Design the toothed part of a track sprocket for a small robot. It is clamped between two discs whose 72 mm bosses face each other 15.88 mm apart. Four M6 screws on a 50 mm circle go through the stack, and a 19.96 mm shaft spigot runs through the middle.

The discs' rims carry the rubber track's inner face at a radius of 53 mm. The track has lugs every 26.86 mm, measured on its cords 2.5 mm further out. Seen from the side, a lug is 18 mm long at the track's face, 5 mm at its tip and 12 mm high, with 28 degree flanks. They have to roll in and out without catching, packed with mud and sand.

A single tooth may have to take the full braking pull of 432 N. Dealers swap this part when it wears. 200 a year.

The pitch sets the count: 2π × 55.5 / 26.86 is almost exactly 13. Each gap has a round bottom, 11 mm wide, centred at 41.5 mm radius, and opens outward with straight flanks. The lug's tip reaches 41 mm and the gap's floor lies at 36, so 5 mm is left for mud. Tooth corners have 2 mm rounds, on which the lugs slide in.

At the root a tooth is about 8.9 mm wide and 15.88 thick. With 432 N near its tip, 11 mm further out, it bends at some 23 MPa, so strength is no issue and wear is. I take anodised 6061-T6, at a third of steel's weight; how long it lasts in sand is to be tested.

The blank is turned with its 20 mm bore and drilled. Its own bolt holes then hold it while the gaps are milled, so teeth and holes agree. Four 16 mm holes between the bolts save weight; the thinnest web between them and a gap is 3.1 mm.

The part in build123d (millimetres):

```python
"""Sprocket ring."""

import math
from build123d import *

END_R = 53
DRIVE_BEARING = (20, 42, 12, 27)  # the shaft's own bearing, which sits elsewhere; the ring only shares its 20 mm bore
TEETH, RING_T, POCKET_R, POCKET_D, POCKET_MOUTH = 13, 15.88, 41.5, 11, 20  # 0.7 of backlash at each flank
SPROCKET_BOLT_R = 25
CLEAR = {3: 3.4, 4: 4.5, 5: 5.5, 6: 6.6, 8: 8.4}


def polar(r, degrees, about=(0, 0)):
    return (about[0] + r * math.cos(math.radians(degrees)), about[1] + r * math.sin(math.radians(degrees)))


def wraps(circles):
    """Centre, radius, start and sweep of a taut band on each circle (x, y, r), taken anticlockwise."""
    ways = [math.degrees(math.atan2(b[1] - a[1], b[0] - a[0]) - math.acos((a[2] - b[2]) / math.dist(a[:2], b[:2]))) for a, b in zip(circles, circles[1:] + circles[:1])]
    return [(c[:2], c[2], ways[k - 1], (ways[k] - ways[k - 1]) % 360) for k, c in enumerate(circles)]


def band(circles, out=0):
    """The face inside a taut band round the circles."""
    turns = wraps(circles)
    with BuildSketch(mode=Mode.PRIVATE) as face:
        with BuildLine():
            for (centre, r, start, sweep), (next_centre, next_r, next_start, _) in zip(turns, turns[1:] + turns[:1]):
                CenterArc(centre, r + out, start, sweep)
                Line(polar(r + out, start + sweep, centre), polar(next_r + out, next_start, next_centre))
        make_face()
    return face.sketch


with BuildPart() as ring:
    with BuildSketch() as face:
        Circle(END_R)
        with PolarLocations(0, TEETH):
            add(band([(POCKET_R, 0, POCKET_D / 2), (END_R + 4, 0, POCKET_MOUTH / 2)]), mode=Mode.SUBTRACT)
        fillet([v for v in face.vertices() if math.hypot(v.X, v.Y) > END_R - 0.01], 2)
    extrude(amount=RING_T)
    Hole(DRIVE_BEARING[0] / 2)
    with PolarLocations(SPROCKET_BOLT_R, 4):
        Hole(CLEAR[6] / 2)
    with PolarLocations(SPROCKET_BOLT_R, 4, start_angle=45):
        Hole(8)

result = ring.part
```
